- The foot of a 25 kg drone: it is what touches the ground, at each end of both skids.
- Skid: carbon tube, 18 mm outside. From its open end, 137 mm are free before the next fitting.
- That fitting reaches 12.5 mm below the skid's axis and must stay clear of the ground.
- Load per foot: 63 N standing, 190 N in a 3 g landing.
- It must stay on in stubble and mud, yet be replaced by hand.
- 1,200 a year; a wearing part, so it should be cheap.

A cheap wearing part that cushions and grips can be plain foam tube, cut to length. It needs no mould and no fastener.

The outside is 38 mm, which holds the skid's axis 19 mm up and leaves 6.5 mm under the neighbouring fitting when the foam is unloaded. How much of that a landing uses up has to be tested with the chosen foam.

The bore is 17 mm on an 18 mm tube, so the sleeve grips by its own stretch and can still be pulled off by hand. A round section has no right way up, and when one side is worn it can be turned.

At 136 mm it fills the free length but for 1 mm. That spreads the load over as much foam as the skid allows.

The part in FreeCAD (millimetres):

```python
"""Skid sleeve."""

import FreeCAD as App
import Part
from FreeCAD import Vector

LEG_D = 18
FOAM_D, FOAM_L = 38, 136
FOAM_WALL = (FOAM_D - LEG_D + 1) / 2  # 1 mm tight on the skid


def tube(d, wall, length):
    """A tube along z."""
    outer = Part.makeCylinder(d / 2, length)
    bore = Part.makeCylinder(d / 2 - wall, length + 2, Vector(0, 0, -1))
    return outer.cut(bore)


def make_skid_sleeve():
    return tube(FOAM_D, FOAM_WALL, FOAM_L)


result = make_skid_sleeve()
Part.show(result)
```
